Thickness in our coater is measured by a quartz disc, 14 mm across and 0.3 thick, which faces the vapour. Your part holds it on a water-cooled head and is unscrewed by hand each time the quartz is changed.

The head ends in an M18 x 0.5 thread, 4 mm long, with a 1.1 mm relief next to its 26 mm square body. The thread's flat end face is the datum; a 12 mm recess lies inside it. From there three spring fingers press on the back of the quartz, at a radius of 4.8 to 5.4 mm. They alone may press on it: tightening your part must not clamp the quartz, or its frequency shifts. Leave as much of its middle open to the vapour as the fingers allow.

High vacuum, coated with metal in every run. 40 a year.

The quartz must be held by the springs and not by the thread, so the cap bottoms on the head's end face. The seat is 0.5 mm deep for a 0.3 mm disc, which leaves 0.2 mm free however hard the cap is turned.

The seat is 14.2 mm across, with a small bevel at its mouth that leads the disc in. The window is 8 mm. The fingers press at 4.8 mm or more from the axis, so their force goes straight through the quartz onto the rim round the window and doesn't bend the disc.

The cap is turned from tin bronze bar (CuSn8), 22 mm across and 4.5 high. Its thread is 3.5 mm deep and stops 0.5 mm short of the head's body, so that the end face always meets first. A relief at the bottom lets the thread run out.

A smooth rim would give the fingers of a hand too little hold, so it has a straight knurl of 0.8 mm pitch, cut 0.3 deep, along the 3.7 mm between its chamfers. The bronze is there for the thread. The head is of 304: dry and in vacuum, a 304 thread galls on 304, and a cap of that steel could seize on the head. Don't strip the cap's metal coating with nitric acid, which eats bronze.

The part in FreeCAD (millimetres):

```python
"""Crystal cap. The crystal is laid into its seat and rides up in it. Of tin bronze CuSn8, since 304 would gall on the head's thread."""

import FreeCAD as App
import Part
from FreeCAD import Vector

CRYSTAL_T = 0.3
CRYSTAL_SEAT = 14.2
CAP_THREAD = 18
CAP_D = 22
CAP_WINDOW = 8
CRYSTAL_ROOM = 0.5  # the depth of the seat in the cap: the cap bottoms on the head, and only the contact presses on the crystal
CAP_DEPTH = 3.5
CAP_RELIEF = 1.1
KNURL = 86  # grooves round the rim, 0.8 apart
KNURL_DEPTH = 0.3  # less than the rim's chamfers, so that the grooves run out in them


def boss(d, z0, z1):
    return Part.makeCylinder(d / 2, z1 - z0, Vector(0, 0, z0))


def turned(*profile):
    """A profile of (radius, z), revolved."""
    points = [Vector(r, 0, z) for r, z in profile]
    face = Part.Face(Part.makePolygon(points + points[:1]))
    return face.revolve(Vector(0, 0, 0), Vector(0, 0, 1), 360)


def rod(d, z0, z1, edge=0.5):
    """A round bar with both ends chamfered."""
    return turned((0, z0), (d / 2 - edge, z0), (d / 2, z0 + edge), (d / 2, z1 - edge), (d / 2 - edge, z1), (0, z1))


def groove(d, depth, z0, z1, angle):
    """What a V of 90 degrees takes out of a round bar's side, along the bar."""
    half = depth + 0.05  # it stands a little out of the bar
    root = d / 2 - depth
    points = [Vector(root, 0, z0), Vector(root + half, -half, z0), Vector(root + half, half, z0)]
    wedge = Part.Face(Part.makePolygon(points + points[:1])).extrude(Vector(0, 0, z1 - z0))
    wedge.rotate(Vector(0, 0, 0), Vector(0, 0, 1), angle)
    return wedge


seat, lead_in = CRYSTAL_SEAT / 2, CRYSTAL_ROOM - CRYSTAL_T
cap = rod(CAP_D, -1, CAP_DEPTH, 0.4)
turns = [360 * (k + 0.25) / KNURL for k in range(KNURL)]  # the quarter keeps the grooves' roots off the seam of the revolved bar
cap = cap.cut(Part.makeCompound([groove(CAP_D, KNURL_DEPTH, -1, CAP_DEPTH, a) for a in turns]))  # straight knurl
cap = cap.cut(boss(CAP_THREAD, 0, CAP_DEPTH))
cap = cap.cut(boss(CAP_THREAD + 0.3, 0, CAP_RELIEF))  # thread relief
cap = cap.cut(turned((0, -CRYSTAL_ROOM), (seat, -CRYSTAL_ROOM), (seat, -lead_in), (seat + lead_in, 0), (0, 0)))  # seat for a 14 mm crystal
cap = cap.cut(boss(CAP_WINDOW, -1, 0))

result = cap.removeSplitter()
Part.show(result)
```
